A small robot arm works above the counters of a drinks kiosk. This column carries it from the steel deck. Datum: the deck's top, on the column's axis.

- The underside of the arm's seat plate lies 470 mm up. The plate is 134 mm square, its corners cut off by 10 mm, with a 40 mm square cable opening in its middle; leave at least 5 mm of it free all round for joining.
- Load: 18 kg on top, an overturning moment of 107 N m and a twist of 107 N m.
- Under that moment, a point 860 mm out from the axis may move by 0.1 mm at most.
- A 9 mm cable enters from the right, 40 mm up, in a rubber sleeve made for a 20 mm hole and a wall of up to 6 mm. It leaves through the top.
- A floor with a 138 mm square opening is later lowered over the column, to 75 mm above the deck.
- Wet cleaning; 200 a year.

Stiffness decides this column, not strength. A square mild steel tube, 120 mm wide with a 4 mm wall, has a second moment of area of about 4.0 × 10⁶ mm⁴. Under 107 N m its top tilts by 107,000 × 470 / (210,000 × 4.0 × 10⁶) = 0.00006 rad, or 0.05 mm at 860 mm out. The stress is about 2 MPa, and below 10 MPa at the edge of the cable hole.

The width also suits the seat: 7 mm of plate stands out on each side, enough for a fillet weld, and the column passes the floor's opening. At the plate's cut corners 7 mm stays free too, because the tube's corners are rounded by 10 mm: from the axis, the plate reaches 124 / √2 = 87.7 mm and the tube 50 × √2 + 10 = 80.7 mm. A sharp corner would leave less than 3 mm. Being hollow, the tube is the cable's duct as well.

It is stock tube, sawn square to 470 mm, with one 20 mm hole drilled through the right wall. The hole's lower edge is 30 mm above the deck, clear of the weld at the foot and below the raised floor. Bare mild steel would rust under wet cleaning, so the column is painted once it is welded in.

The part in build123d (millimetres):

```python
"""Pedestal."""

from build123d import *

WEST = (-1, 0, 0)
CUT = Mode.SUBTRACT
DECK_Z = 55
PEDESTAL = 120
PEDESTAL_T = 4
PEDESTAL_R = 10
SEAT_T = 15
CABLE_WAY_D = 20
CABLE_WAY_Z = 40
ARM_Z = 540


def outline(points):
    """A sketch through (u, v) corners; a third number rounds that corner."""
    with BuildSketch() as sketch:
        with BuildLine():
            Polyline(*[p[:2] for p in points], close=True)
        make_face()
        for corner in points:
            if len(corner) > 2 and corner[2]:
                fillet(sketch.vertices().sort_by_distance(corner[:2])[0], corner[2])
    return sketch.sketch


def oblong(u0, u1, v0, v1, radius=0):
    return [(u0, v0, radius), (u1, v0, radius), (u1, v1, radius), (u0, v1, radius)]


def plan(z=0):
    """Sketch in x, y; thickness goes up."""
    return Plane.XY.offset(z)


def slab(plane, points, thickness, mode=Mode.ADD):
    extrude(plane * outline(points), thickness, dir=plane.z_dir, mode=mode)


def rod(d, start, way, length, mode=Mode.ADD):
    with Locations(aim(start, way)):
        Cylinder(d / 2, length, align=(Align.CENTER, Align.CENTER, Align.MIN), mode=mode)


def aim(point, way, across=None):
    """A place whose z points along way."""
    return Location(Plane(origin=point, z_dir=way, x_dir=across))


def centred(width, height, radius=0, u=0, v=0):
    return oblong(u - width / 2, u + width / 2, v - height / 2, v + height / 2, radius)


with BuildPart() as column:
    slab(plan(), centred(PEDESTAL, PEDESTAL, PEDESTAL_R), ARM_Z - SEAT_T - DECK_Z)
    slab(plan(), centred(PEDESTAL - 2 * PEDESTAL_T, PEDESTAL - 2 * PEDESTAL_T, PEDESTAL_R - PEDESTAL_T), ARM_Z - SEAT_T - DECK_Z, CUT)
    rod(CABLE_WAY_D, (PEDESTAL / 2, 0, CABLE_WAY_Z), WEST, PEDESTAL_T, CUT)

result = column.part
```
